- This is the fixed forearm of a 180 kg robot. It joins the elbow housing to the roll reducer, and drive shafts run through it.
- Datum: the elbow housing's front face, with a 190 mm bore 7 mm deep and 24 M8 threads on a 238 mm circle.
- At 632 mm the reducer's case sits: 200 mm flange, 166 mm pilot 14 mm long, a 158 mm tail reaching 57 mm back, and 16 M8 screws on a 183 mm circle.
- A 70 x 110 x 8 mm shaft seal lies at 540 to 548 mm, with grease in front of it.
- Shafts up to 70 mm across are pushed through from the elbow.
- Two conduit holders stand on top at 160 and 510 mm, each on two M6 screws 58 mm apart.
- The roll axis is set at zero with a two-pin gauge on the left. One pin enters the wrist neck, which the reducer turns, in a 5 mm hole at 687 mm, its mouth 81 mm from the axis. The other needs a 5 mm reamed hole, 8 mm deep, in the drum at 565 mm, its mouth 103 mm from the axis.
- Peak load: 9.0 kN across the axis, 865 mm from the datum.
- Dusty, damp halls; 1,000 a year; weight counts against payload.

Weight out here loads both elbow and shoulder, so I choose aluminium. A sand casting in A356 gives tube, flange and drum in one piece, round a single core.

The body is about 150 mm across with 12 to 13 mm of wall. Where the wall thins to 13 mm, 240 mm from the datum, the moment is 9.0 × 625 = 5,630 N m. That makes about 32 MPa, which the metal carries as cast. Toward the flange the wall grows to 25 mm, and it thickens again before the drum, because the steps there raise the stress, to an estimated 53 MPa.

The rear flange is 260 mm across and 20 mm thick, with a 6 mm spigot to centre it. The moment there is 7.8 kN m, so the most loaded screw takes 4 × 7,790 / (24 × 0.238) = 5.5 kN.

Both ends are turned. The reducer's pilot and the seal's seat are bored from the front. Cast pads carry the conduit holders. A grease inlet opens into the drum just ahead of the seal.

CAD program (build123d, mm):

```python
"""Forearm. z runs forward along its axis, with the datum, the elbow housing's front face, at z = 360; +x is the arm's left and +y is up."""

import math
from functools import cache
from typing import NamedTuple
from build123d import *

FRONT = (1, 0, 0)
REAR = (-1, 0, 0)
LEFT = (0, 1, 0)
UP = (0, 0, 1)
DOWN = (0, 0, -1)
PITCH = {3: 0.5, 4: 0.7, 5: 0.8, 6: 1, 8: 1.25, 10: 1.5, 12: 1.75, 16: 2, 20: 2.5}
CLEAR = {3: 3.4, 4: 4.5, 5: 5.5, 6: 6.6, 8: 9, 10: 11, 12: 13.5, 20: 22}
SLIP = 0.04
STOCK = 3  # on the machined faces of castings
LEAD_IN, SEAL_LEAD_IN = 0.5, 1
OIL_PORT, OIL_PITCH = 10, 1


def sin(angle):
    return math.sin(math.radians(angle))


def cos(angle):
    return math.cos(math.radians(angle))


def polar(radius, angle, centre=(0, 0)):
    return centre[0] + radius * cos(angle), centre[1] + radius * sin(angle)


def circle_of(pcd, count, centre=(0, 0), first=None):
    """A bolt circle that straddles its centre lines, unless the first angle is given."""
    return [polar(pcd / 2, (180 / count if first is None else first) + 360 * k / count, centre) for k in range(count)]


def on_z(z, spots):
    return [(x, y, z) for x, y in spots]


def facing(at, out, toward=None):
    """A place whose z points out of a face."""
    return Plane(at, toward or (LEFT if out in (FRONT, REAR) else FRONT), out).location


class Holes(NamedTuple):
    name: str
    spots: list  # mouths
    out: tuple
    d: float
    depth: float
    kind: str = "drill"  # or tap, ream, port
    sink: tuple = ()  # counterbore: diameter, depth
    pilot: float = 0  # depth of the tap drill, if it runs through

    @property
    def pitch(self):
        return OIL_PITCH if self.kind == "port" else PITCH[self.d]

    @property
    def drilled(self):
        """Diameter and depth of the tap drill."""
        return self.d - self.pitch, self.pilot or self.depth + 3 * self.pitch


class Seat(NamedTuple):
    name: str
    at: tuple
    out: tuple
    face: float  # diameter of the machined face
    steps: tuple = ()  # bores: diameter, depth
    cored: float = 0  # diameter of the hole as cast
    bored: float = 0  # the step that is bored to H7
    lead_in: float = LEAD_IN


class Reducer(NamedTuple):
    """The carrier's face lies on z = 0 and the unit behind it."""
    flange: float
    body: float
    tail: float
    carrier: float
    length: float
    front: float  # depth of the flange's two faces
    back: float
    case_pcd: float
    case_count: int
    case_screw: int
    spots: list  # carrier screws
    screw: int
    bore: float


SHOULDER_AT = (325, 650)
ARM_LENGTH = 1150
ROLL_REDUCER = Reducer(200, 166, 158, 146, 100, 29, 43, 183, 16, 8, circle_of(118, 12), 8, 76)
TWIST_REDUCER = Reducer(160, 132, 128, 118, 52, 19, 31, 146, 12, 6, circle_of(100, 12), 8, 36)
REDUCER_PILOT = 14
DRUM_SEAL = (70, 110, 8)
DRUM_TOP = 210
DECK_TOP = 355
WALL_Y = 60
ZERO_BLOCK = (104, 42, 866)
SWING_ZERO = (0, -233)
STOP_LUG = (-20, 20, -62, -24, 948, 986)  # rear, front, right, left, bottom, top
ZERO_PAD, ELBOW_ZERO = (-18, 18, 42, 56, 189, 222), (10, -182)  # rear, front, right, left, bottom, top; from the elbow
FOREARM_X = 360
NOSE_BORE = 184
SPIGOT = (NOSE_BORE + 2 * STOCK, 6)
FOREARM_SCREWS = circle_of(238, 24)
ROLL_X_OUT = 1035  # the roll carrier's face
DRUM_X = (890, ROLL_X_OUT - ROLL_REDUCER.back)
FOREARM_R, FOREARM_FLANGE = 73, (130, 20, 106)  # flange: radius, thick, hub
DRUM_SEAL_X = 900
ROLL_SEAT = Seat("roll reducer seat", (0, 0, DRUM_X[1]), UP, 0, ((ROLL_REDUCER.body, REDUCER_PILOT + 1), (ROLL_REDUCER.tail + 1, ROLL_REDUCER.length - ROLL_REDUCER.back + 2)), ROLL_REDUCER.tail + 1 - 2 * STOCK, lead_in=SEAL_LEAD_IN)
DRUM_SEAL_SEAT = Seat("drum seal seat", (0, 0, DRUM_SEAL_X + 14), UP, 0, ((DRUM_SEAL[1], 14),), DRUM_SEAL[1] - 2 * STOCK, lead_in=SEAL_LEAD_IN)
DRUM_PORT = Holes("grease inlet", [(-ROLL_REDUCER.flange / 2, 0, 926)], REAR, OIL_PORT, 12, "port", pilot=25)  # behind the roll reducer; the neck has the outlets
FOREARM_MOUTH = SPIGOT[0] / 2 - 12
FOREARM_CORE = [(FOREARM_MOUTH, FOREARM_X + 2, 15), (50, 395, 30), (50, 450, 100), (61, 600, 100), (61, 800, 100), (DRUM_SEAL_SEAT.cored / 2, 880, 60), (DRUM_SEAL_SEAT.cored / 2, DRUM_SEAL_SEAT.at[2]),
                (ROLL_SEAT.cored / 2, DRUM_SEAL_SEAT.at[2], 6)]  # the wall doubles toward both steps, so that the metal as cast sees 53 MPa at the elbow's peak torque
FOREARM_RIB, FOREARM_BAND, DRUM_PAD = (30, 460, 96), (480, 545, FOREARM_R + 4), (925, 20, 64, 103)  # wide, end, top; from, to, radius; along, long, high, face
FOREARM_PADS = [(along, 44, 76, FOREARM_R + 5) for along in (520, 870)]  # along, long, wide, top
FOREARM_SADDLE, DRUM_SEAM = (665, 46, 108, 56), (930, 985, 4, 2)  # along, long, wide, top; from, to, wide, proud
HOLDER_SCREWS = [(29, 0), (-29, 0)]
FOREARM_HOLES = [Holes("flange holes", on_z(FOREARM_X, FOREARM_SCREWS), DOWN, CLEAR[8], FOREARM_FLANGE[1]),
                 Holes("roll case screws", on_z(DRUM_X[1], circle_of(ROLL_REDUCER.case_pcd, ROLL_REDUCER.case_count)), UP, 8, 25, "tap"),
                 Holes("holder screws", [(x, top, along) for along, _, _, top in FOREARM_PADS for x, _ in HOLDER_SCREWS], LEFT, 6, 12, "tap")]
KNUCKLE_R = 68
CASE_R = 72
TWIST_X_OUT = 207
TWIST_SEAT_X = TWIST_X_OUT - TWIST_REDUCER.back
TOOL_RIM = 160
NECK_PAD, SHOULDER_ZERO = (-178, 81, 0), ZERO_BLOCK[2] - 16


def zero_hole(at, out, d=5, depth=8):
    return Holes("zero hole", [at], out, d, depth, "ream")


ZERO_HOLES = {"Base": [zero_hole((*SWING_ZERO, DRUM_TOP - 4), UP, 8, 12)],
              "Turret": [zero_hole((*SWING_ZERO, DECK_TOP - 16), UP, 8, 44), zero_hole((SHOULDER_AT[0], WALL_Y + ZERO_BLOCK[1], SHOULDER_ZERO), LEFT, 8, 45)],
              "Lower arm": [zero_hole((0, ZERO_PAD[3], SHOULDER_ZERO - SHOULDER_AT[1]), LEFT, 8, 12), zero_hole((ELBOW_ZERO[0], STOP_LUG[3], ARM_LENGTH + ELBOW_ZERO[1]), LEFT, 8, 12)],
              "Elbow housing": [zero_hole((ELBOW_ZERO[0], 10, ELBOW_ZERO[1]), LEFT, 8, 33)],
              "Forearm": [zero_hole((DRUM_PAD[3], 0, DRUM_PAD[0]), FRONT)],
              "Wrist neck": [zero_hole(NECK_PAD, LEFT), zero_hole((0, 40, KNUCKLE_R), UP)],
              "Tilting body": [zero_hole((0, 75, CASE_R), UP), zero_hole((TWIST_SEAT_X - 10, 0, TWIST_REDUCER.flange / 2), UP)],
              "Tool flange": [zero_hole((-TOOL_RIM / 2, 0, 14), REAR)]}


def outline(points):
    """A polygon; a third number rounds that corner."""
    with BuildSketch() as sketch:
        with BuildLine():
            Polyline(*[p[:2] for p in points], close=True)
        make_face()
        for p in points:
            if len(p) > 2:
                fillet(sketch.vertices().sort_by_distance((*p[:2], 0))[0], p[2])
    return sketch.sketch


def slab(w, h, corner=0, at=(0, 0)):
    with BuildSketch() as sketch:
        with Locations(at):
            if corner == min(w, h) / 2:
                SlotOverall(w, h)
            elif corner:
                RectangleRounded(w, h, corner)
            else:
                Rectangle(w, h)
    return sketch.sketch


def spun(points, on=Location(), mode=Mode.ADD):
    """Revolves a half section (radius, z) about the z of a place."""
    revolve(on * Plane.XZ.location * outline(points), Axis(on), mode=mode)


def disc(d, z0, z1, on=Location(), mode=Mode.ADD, spots=((0, 0),)):
    with Locations(*[on * Pos(x, y, (z0 + z1) / 2) for x, y in spots]):
        Cylinder(d / 2, abs(z1 - z0), mode=mode)


def prism(sketch, z0, z1, on=Location(), mode=Mode.ADD, taper=0):
    extrude(on * Pos(0, 0, z0) * sketch, abs(z1 - z0), dir=Plane(on).z_dir * math.copysign(1, z1 - z0), taper=taper, mode=mode)


def machine(*seats):
    """Faces and bores seats, with a lead-in on the first bore."""
    for seat in seats:
        on = facing(seat.at, seat.out)
        if seat.face:
            disc(seat.face, 0, STOCK + 1, on, Mode.SUBTRACT)
        if seat.steps:
            r = seat.steps[0][0] / 2
            points, top = [(0, 0), (r + seat.lead_in, 0)], -seat.lead_in
            for d, depth in seat.steps:
                points, top = [*points, (d / 2, top), (d / 2, -depth)], -depth
            spun([*points, (0, top)], on, Mode.SUBTRACT)


def drill(*patterns):
    for holes in patterns:
        steps = [holes.sink] * bool(holes.sink) + [(holes.d, holes.depth)] + ([holes.drilled] if holes.kind in ("tap", "port") else [])
        points, top = [(0, 0)], 0
        for d, depth in steps:
            points, top = [*points, (d / 2, top), (d / 2, -depth)], -depth
        cutter = revolve(Plane.XZ * outline([*points, (0, top)]), Axis.Z, mode=Mode.PRIVATE)
        with Locations(*[facing(at, holes.out) for at in holes.spots]):
            add(cutter, mode=Mode.SUBTRACT)


def forearm_shape(stock):
    """Along z, with the pads toward +y. The stock lies on the flange, the spigot and the drum's face."""
    (rim, thick, hub), rear, front = FOREARM_FLANGE, FOREARM_X - SPIGOT[1] - stock, DRUM_X[1] + stock
    drum, seat = ROLL_REDUCER.flange / 2, FOREARM_X + thick
    with BuildPart() as skin:
        spun([(0, rear - 4 * stock), (SPIGOT[0] / 2 - SLIP / 2 + stock - LEAD_IN, rear), (SPIGOT[0] / 2 - SLIP / 2 + stock, rear + LEAD_IN), (SPIGOT[0] / 2 - SLIP / 2 + stock, FOREARM_X - 2 * stock),
              (rim + stock, FOREARM_X - 0.6 * stock), (rim + stock, seat + 0.7 * stock), (hub + 3, seat + 1.7 * stock), (hub + 3, seat + 2 * STOCK), (hub, seat + 30, 12), (FOREARM_R + 2, seat + 34, 20),
              (FOREARM_R, DRUM_X[0] - 2, 16), (drum, DRUM_X[0] + 2, 10), (drum, front), (0, front + 3 * stock)])
        for along, long, wide, top in FOREARM_PADS:
            prism(slab(wide + 4, long + 4, 8), top - 26, top, facing((0, 0, along), LEFT), taper=4)
        along, long, wide, top = FOREARM_SADDLE
        prism(slab(wide + 2, long + 2, 4), top - 16, top, facing((0, 0, along), LEFT), taper=4)
        wide, end_, top = FOREARM_RIB
        prism(slab(wide + 6, 70, 8), top - 30, top, facing((0, 0, end_ - 33), LEFT), taper=5)
        start, end_, radius = FOREARM_BAND
        revolve(Plane.XZ * outline([(radius - 8, start - 8), (radius, start), (radius, end_), (radius - 8, end_ + 8)]), Axis.Z, 180)
        along, long, high, face = DRUM_PAD
        for side in (1, -1):
            prism(slab(24, long + 2, 3, (face - 12, 0)), 0, side * high / 2, facing((0, 0, along), LEFT), taper=2)
        start, end_, wide, proud = DRUM_SEAM
        prism(slab(wide, end_ - start), 0, -2 * proud, facing((drum + proud, 0, (start + end_) / 2), FRONT), taper=-30)
    return skin.part


@cache
def forearm_room():
    with BuildPart() as room:
        spun([(0, FOREARM_X - 12), (FOREARM_MOUTH, FOREARM_X - 12), *FOREARM_CORE, (ROLL_SEAT.cored / 2, DRUM_X[1] + 5), (0, DRUM_X[1] + 5)])
    return room.part


with BuildPart() as forearm:
    add(forearm_shape(0))
    add(forearm_room(), mode=Mode.SUBTRACT)
    machine(ROLL_SEAT, DRUM_SEAL_SEAT)
    drill(*FOREARM_HOLES, DRUM_PORT, *ZERO_HOLES["Forearm"])

result = forearm.part
```
